Opposite its motor, each fork of a robot arm needs a free-turning support. This piece is fixed to the fork's cheek and turns on a stationary pivot.

From the cheek's inner face, going inward: the housing wall is at 6.5 mm. On it lies a steel ring, 7 mm across and 0.5 mm thick, then a brass sleeve, 4 mm outside and 1.5 mm long. An M3 screw clamps both; its head is 5.6 mm across and 2.4 mm high. Screw and sleeve are fitted afterwards, through the cheek's 8 mm centre hole.

The cheek is 2 mm thick and has four 2.4 mm holes, evenly spaced on a 15 mm circle, for 2.3x6 screws; two opposite ones are used. The fork is already in place when this piece goes in, so it must slide in sideways and bring the ring with it. Loads are a few newtons, with slow swings up to 180°, unlubricated. Quantity: 16,000 a year.

Slow, light, dry turning on brass is a good job for PA6, and no separate bush is needed. A two-plate mould forms the piece.

A 20 mm flange, 2 mm thick, screws to the cheek. From it a 10 mm stub reaches 6.2 mm inward, 0.3 mm short of the wall. The stub is hollow, 7 mm wide, so the screw head disappears inside. At its end a 1.3 mm web runs on the 1.5 mm sleeve, with 0.1 mm of play at each end and 0.2 mm across. The screw can therefore be fully tightened on the sleeve while the disc stays free.

A shallow seat in the stub's end, 7.2 mm across and 0.3 mm deep, carries the ring during the sideways entry. The flange's chamfered edge guides it behind the cheek. Lobes to 4.5 mm depth give the cheek screws their thread.

CAD program (FreeCAD, mm):

```python
"""Idle disc. Flange with a hollow stub that turns on the pivot's sleeve; a seat in the stub's end carries the thrust ring in. The cheek's inner face is z = 0, and inward is -Z."""

import math
import FreeCAD as App
import Part
from FreeCAD import Vector

WALL = 2
LEAD_IN = 0.3
M23_PILOT = 1.8
WASHER_T = 0.5
PIVOT_PCD = 15
IDLE_D, IDLE_HUB_D, IDLE_HEIGHT = 20, 10, 6
IDLE_RECESS_D = 7
IDLE_LOBE = 4.7
LOBE_HEIGHT = 4.5
WASHER_D, RING_SEAT = 7, 0.2
BUSH_D = 4
BUSH_LENGTH = 1.5
RUN_PLAY, END_PLAY = 0.2, 0.1  # of the disc on its sleeve: across, and at each end
DOWN = Vector(0, 0, -1)


def around(radius, count, start=0):
    turns = [math.radians(start + 360 * k / count) for k in range(count)]
    return [(radius * math.cos(t), radius * math.sin(t)) for t in turns]


def peg(d, height, draft):
    """A drafted round boss or core pin, d across at its root."""
    tip = d / 2 - height * math.tan(math.radians(draft))
    return Part.makeCone(d / 2, tip, height, Vector(0, 0, 0), DOWN)


def slot(length, width, z):
    x, r = length / 2, width / 2
    a, b = Vector(-x, -r, z), Vector(x, -r, z)
    c, d = Vector(x, r, z), Vector(-x, r, z)
    return Part.Wire([
        Part.LineSegment(a, b).toShape(),
        Part.Arc(b, Vector(x + r, 0, z), c).toShape(),
        Part.LineSegment(c, d).toShape(),
        Part.Arc(d, Vector(-x - r, 0, z), a).toShape(),
    ])


def screw_lobes(width):
    inset = (LOBE_HEIGHT - WALL) * math.tan(math.radians(1))
    root = slot(PIVOT_PCD, width, -WALL)
    tip = slot(PIVOT_PCD, width - 2 * inset, -LOBE_HEIGHT)
    lobe = Part.makeLoft([root, tip], True, True)
    return lobe.fuse(lobe.rotated(Vector(0, 0, 0), Vector(0, 0, 1), 90)).removeSplitter()


lobes = screw_lobes(IDLE_LOBE)

disc = peg(IDLE_D, WALL, 1)
rim = [e for e in disc.Edges if isinstance(e.Curve, Part.Circle) and abs(e.CenterOfMass.z) < 1e-4]
disc = disc.makeChamfer(LEAD_IN, rim)  # leads it in behind the cheek
disc = disc.multiFuse([peg(IDLE_HUB_D, IDLE_HEIGHT + RING_SEAT, 1), lobes]).removeSplitter()

recess_depth = IDLE_HEIGHT - BUSH_LENGTH + END_PLAY
bush_r = (BUSH_D + RUN_PLAY) / 2
disc = disc.cut(peg(IDLE_RECESS_D, recess_depth, 1))
disc = disc.cut(Part.makeCylinder((WASHER_D + RUN_PLAY) / 2, WASHER_T, Vector(0, 0, END_PLAY - IDLE_HEIGHT), DOWN))
disc = disc.cut(Part.makeCylinder(bush_r, IDLE_HEIGHT, Vector(0, 0, 0), DOWN))
mouth = [
    e for e in disc.Edges
    if isinstance(e.Curve, Part.Circle)
    and abs(e.Curve.Radius - bush_r) < 1e-4
    and abs(e.CenterOfMass.z + recess_depth) < 1e-4
]
disc = disc.makeChamfer(LEAD_IN / 2, mouth)

for x, y in around(PIVOT_PCD / 2, 4):
    disc = disc.cut(Part.makeCylinder(M23_PILOT / 2, LOBE_HEIGHT, Vector(x, y, 0), DOWN))

result = disc
Part.show(result)
```
